Round a mower's height-adjustable cutter, a gap must stay closed to splashes and clippings while the cutter moves. Above is the flat underside of the chassis, with a 74.6 mm hole; a steel ring, 99 mm inside, clamps 1.6 mm below it, against eight 6.4 mm bosses at 55 mm radius, which the seal must stay inside. Below is the foot of a cup 72 mm across, which widens to about 74 mm higher up. A guard's flat face, from 25 to 40.4 mm radius, clamps 1.6 mm under that foot, and three evenly spaced 6.4 mm bosses pass through at 31 mm radius. The two faces stand 34 mm apart at the highest cut and 74 mm at the lowest. The chassis recess leaves 64 mm of radius. It should resist the hand as little as possible, outdoors for years. Yearly need: 20,000.

The seal has to follow 40 mm of travel by folding, not by stretching. Its wall zigzags between 39.5 and 48 mm radius in five outward folds. Laid flat, that wall measures about 98 mm, against the 74 mm it has to span, so the folds never pull straight. At 34 mm the wall, 1.1 mm thick, still has room between its folds.

EPDM withstands sun, ozone and water. The piece is pressed between two mould halves round a core and blown off it, which a soft, thin wall allows.

Both ends are flat flanges 2 mm thick, squeezed to 1.6 mm by the clamps. The upper one reaches 51.4 mm radius, so the steel ring grips its outer 1.9 mm. The lower one turns inward to 25 mm, with 6.8 mm holes for the guard's bosses. The inner folds stay at 38.4 mm radius, clear of the cup.

The model, in FreeCAD:

```python
"""Bellows. Its flanges are 2 thick and are squeezed to 1.6.

z = 0 is the underside of the cutter's blades, 29 below the cup's foot; the bellows is drawn for faces 49 apart.
"""

import math
import FreeCAD as App
import Part
from FreeCAD import Vector

CUT_Z = 50
DOME_Z = 128
CUP_FOOT = 29
GUARD_SCREW_R = 31
GUARD_ANGLES = (60, 180, 300)


def bore(x, y, z0, z1, d):
    return Part.makeCylinder(d / 2, z1 - z0, Vector(x, y, z0))


def section(*points):
    """A polygon of (r, z), to revolve about z."""
    corners = [Vector(r, 0, z) for r, z in points]
    return Part.Face(Part.makePolygon(corners + corners[:1]))


def polar(r, angles):
    return [(r * math.cos(math.radians(a)), r * math.sin(math.radians(a))) for a in angles]


GUARD_HOLES = polar(GUARD_SCREW_R, GUARD_ANGLES)


def bellows_line():
    """The middle of the bellows' wall, as (r, z), from the cup's foot up to the chassis."""
    low, high = CUP_FOOT - 0.6, DOME_Z - CUT_Z - 1.2
    return [(39.5 + 8.5 * (k % 2), low + (high - low) * k / 10) for k in range(11)]


line, low, high = bellows_line()[1:-1], CUP_FOOT - 1.8, DOME_Z - CUT_Z + 0.2
profile = section((25, low), (40.6, low), (40.6, low + 1.6),
                  *((r + 1.1, z) for r, z in line),
                  (40.9, high - 2), (51.4, high - 2), (51.4, high), (38.4, high),
                  (38.4, high - 1.8),
                  *((r - 1.1, z) for r, z in line[::-1]),
                  (38.6, low + 2), (25, low + 2))
bellows = profile.revolve(Vector(0, 0, 0), Vector(0, 0, 1), 360)
bellows = bellows.cut([bore(x, y, low - 1, low + 3, 6.8) for x, y in GUARD_HOLES])

result = bellows
Part.show(result)
```
